The upper end of a drone's landing leg: it holds the leg's tube, turns on the pivot and takes the push of the linkage.

- Datum: the pivot's axis is x; the tube's axis runs down -z through its middle.
- Pivot: a 5 mm pin between two cheeks 45.5 mm apart. The leg swings by 70 degrees.
- Tube: 25 mm outside, 1 mm wall, its top at z = -15. It must come out for repair.
- Two links, one on each side, attach at y = 15, z = -26, with M4 x 8 screws through 3 mm sleeves. The sleeves bear on faces at x = 12.5 and -12.5.
- A spring's wire, 0.8 mm, passes the +y side in the plane x = 0, at y = 17 to 22 as the leg swings.
- Worst landing: 91 N m about the pivot, held by 3.3 kN in the two links together.
- 4,000 a year, outdoors.

Pivot, tube seat and link mounts in one piece, with loads in several directions, suggest a casting. A380 die-cast is strong enough for ribs to do the work, and 4,000 a year pay for the die.

The tube enters by 33 mm into a sleeve 30 mm outside. Its bore is cored small and milled straight to 25.1 mm, because a drafted bore would grip at one end only. A slit with an M3 screw on the -y side clamps the tube, so it can be changed.

The pivot is a cross tube of 11 mm, reamed to 5.1, and 45.2 mm long between the cheeks. A web and two ribs tie it to the sleeve against the links' thrust. Two separate horns carry the links at x = ±12.5, with M4 threads through their 4.7 mm. The screws reach 5 mm deep, so the thread is 5.5 mm long, cut with a bottoming tap, and its drill stops at 6.5 mm. That leaves 2.1 mm of the sleeve's 2.45 mm wall; a drill 9 mm deep would cut 1.2 mm into it. The space between the horns lets the spring's wire pass; the ribs end short of it, at y = 9.5. The die parts at y = 0, with slides for bore and pivot.

The part in build123d (millimetres):

```python
"""Leg socket."""

import math
from functools import cache
from build123d import *

DRAFT, LEAD_IN = 1, 0.5
PITCH = {2.5: 0.45, 3: 0.5, 4: 0.7, 5: 0.8}
M3_CLEAR = 3.4
TUBE_D = 25
SOCKET_D, SOCKET_DRAFT = TUBE_D + 0.1, 0.5
ROOT_R = 15
PIVOT_PIN = (5, 60)
CRANK_TIE = (4, 7, 25)
HORN_X = CRANK_TIE[2] / 2
HORN = (15, -26)  # on the strut's frame
SOCKET_FLOOR, SOCKET_MOUTH, SOCKET_HALF, SOCKET_SCREW = -15, -48, 22.6, (-19, -43)
SOCKET_RIB = (7.5, 11.5, 9.5)  # two ribs brace the pivot's tube against the links' thrust: from x, to x, half their foot
SEAT_CORE = SOCKET_D - 0.6  # the tube's seat is cored, then milled straight
tan = lambda a: math.tan(math.radians(a))
BOTH = (1, -1)
CUT = Mode.SUBTRACT
FRONT = Plane.XZ  # x and z; its normal is -y


def outline(*corners):
    """A face from corners (x, y) or (x, y, radius)."""
    if sum(a[0] * b[1] - a[1] * b[0] for a, b in zip(corners, corners[1:] + corners[:1])) < 0:
        corners = corners[::-1]
    with BuildSketch() as face:
        Polygon(*[c[:2] for c in corners], align=None)
        for x, y, radius in (c for c in corners if len(c) == 3):
            fillet(face.vertices().sort_by_distance((x, y, 0))[0], radius)
    return face.sketch


def oblong(x0, x1, y0, y1, radius=0):
    return outline(*[(x, y, radius) if radius else (x, y) for x, y in ((x0, y0), (x1, y0), (x1, y1), (x0, y1))])


def prism(sketch, start, end, draft=0, plane=Plane.XY, mode=Mode.ADD):
    """Extrudes a sketch from start to end along the plane's normal; it narrows by the draft."""
    body = extrude(sketch, amount=abs(end - start), dir=(0, 0, 1), mode=Mode.PRIVATE)
    if draft:
        body = body.solid().draft(body.faces() - body.faces().filter_by(Axis.Z), Plane.XY, draft)
    return add((body if end > start else body.mirror(Plane.XY)).moved(plane.offset(start).location), mode=mode)


def slab(sketch, half, draft=DRAFT, plane=Plane.XY):
    """Extrudes a sketch to both sides of a parting plane."""
    for side in BOTH:
        prism(sketch, 0, side * half, draft, plane)


def post(d, start, end, draft=0, at=((0, 0),), plane=Plane.XY, mode=Mode.ADD):
    """Round bosses or cored holes, d across at start."""
    length, way = abs(end - start), plane.z_dir * math.copysign(1, end - start)
    feet = [Plane(plane.from_local_coords((x, y, start)), plane.x_dir, way) for x, y in at]
    add([Solid.make_cone(d / 2, d / 2 - length * tan(draft), length, f) if draft else Solid.make_cylinder(d / 2, length, f) for f in feet], mode=mode)


def spun(*profile, mode=Mode.ADD):
    """Revolves corners (r, z) about z."""
    revolve(FRONT * outline(*profile), Axis.Z, mode=mode)


def hole(at, along, d, depth, **more):
    return {"at": list(at), "along": list(along), "d": d, "depth": depth, **more}


def tapped(at, along, size, length, past=2.5):
    return hole(at, along, round(size - PITCH[size], 2), length + past, tap=size, tap_depth=length)


def drill(holes):
    """Drilled holes with their points and countersinks; a thread stands at its major diameter."""
    for h in holes:
        r, depth = h.get("ream", h["d"]) / 2, h["depth"]
        wide = h.get("tap", 2 * r) / 2
        mouth = [(h["countersink"] / 2 + 0.5, -0.5), (wide, h["countersink"] / 2 - wide)] if "countersink" in h else [(wide, -0.5)]
        thread = [(wide, h["tap_depth"]), (r, h["tap_depth"])] if "tap" in h else []
        bit = revolve(FRONT * outline((0, -0.5), *mouth, *thread, (r, depth), (0, depth + r * tan(31))), Axis.Z, mode=Mode.PRIVATE)
        add(bit.moved(Plane(h["at"], z_dir=h["along"]).location), mode=CUT)


def flare(d, mouth, floor, at=((0, 0),), plane=Plane.XY, mode=CUT):
    """The lead-in of a bore."""
    post(d + 2 * LEAD_IN, mouth, mouth + math.copysign(LEAD_IN + 0.2, floor - mouth), 45, at, plane, mode)


def socket_holes():
    y, z = SOCKET_SCREW
    horns = [tapped((s * HORN_X, *HORN), (-s, 0, 0), 4, 5.5, 1) for s in BOTH]  # any deeper, the drill would weaken the sleeve's wall
    return horns + [hole((6, y, z), (-1, 0, 0), M3_CLEAR, 5.5), tapped((-6, y, z), (1, 0, 0), 3, 6.5, 2), hole((-SOCKET_HALF, 0, 0), (1, 0, 0), PIVOT_PIN[0] - 0.1, 2 * SOCKET_HALF + 1, ream=PIVOT_PIN[0] + 0.1, countersink=6)]


def strut_seat(mouth, floor):
    post(SOCKET_D, mouth, floor, mode=CUT)
    flare(SOCKET_D, mouth, floor)


def strut_bore():
    with BuildPart() as bore:
        post(SEAT_CORE, SOCKET_MOUTH, SOCKET_FLOOR, SOCKET_DRAFT)
        prism(oblong(-1.2, 1.2, -26, -10), SOCKET_MOUTH, SOCKET_MOUTH + 18, DRAFT)  # the slit
    return bore.part


@cache
def make_leg_socket(drilled=True):
    """The strut runs down -z; it parts at y = 0."""
    (y, z), (x0, x1, foot) = HORN, SOCKET_RIB
    rib = outline(*[(s * u, v) for s in BOTH for u, v in ((5, -1), (foot, SOCKET_FLOOR + 2), (foot, SOCKET_FLOOR + 1))[::s]])
    with BuildPart() as socket:
        spun((0, SOCKET_MOUTH), (ROOT_R, SOCKET_MOUTH), (ROOT_R, SOCKET_FLOOR + 2), (0, SOCKET_FLOOR + 4))
        post(11, -SOCKET_HALF, SOCKET_HALF, plane=Plane.YZ)
        slab(outline((-13, SOCKET_FLOOR + 1), (13, SOCKET_FLOOR + 1), (20, -2), (-20, -2)), 2.5, 2, FRONT)
        for side in BOTH:  # the spring's wire runs between the two horns, outside the ribs
            with BuildPart():
                slab(oblong(side * x0, side * x1, SOCKET_FLOOR, 0), foot + 1, DRAFT, FRONT)
                prism(rib, -20, 20, plane=Plane.YZ, mode=Mode.INTERSECT)
            with BuildPart():
                prism(oblong(side * (HORN_X - 5), side * (HORN_X + 0.25), z - 11, z + 11), 0, -y - 5, DRAFT, FRONT)
                prism(outline((0, z - 10), (y + 4.5, z - 4.5, 4), (y + 4.5, z + 4.5, 4), (0, z + 10)), -20, 20, plane=Plane.YZ, mode=Mode.INTERSECT)
        prism(oblong(-6.3, 6.3, SOCKET_MOUTH, SOCKET_MOUTH + 10), 0, 3.8 - SOCKET_SCREW[0], DRAFT, FRONT)  # clamp lugs
        add(strut_bore(), mode=CUT)
        for side in BOTH:
            post(4.4, side * SOCKET_HALF, 0, DRAFT, plane=Plane.YZ, mode=CUT)
        if drilled:
            strut_seat(SOCKET_MOUTH, SOCKET_FLOOR)
            drill(socket_holes())
    return socket.part


result = make_leg_socket()
```
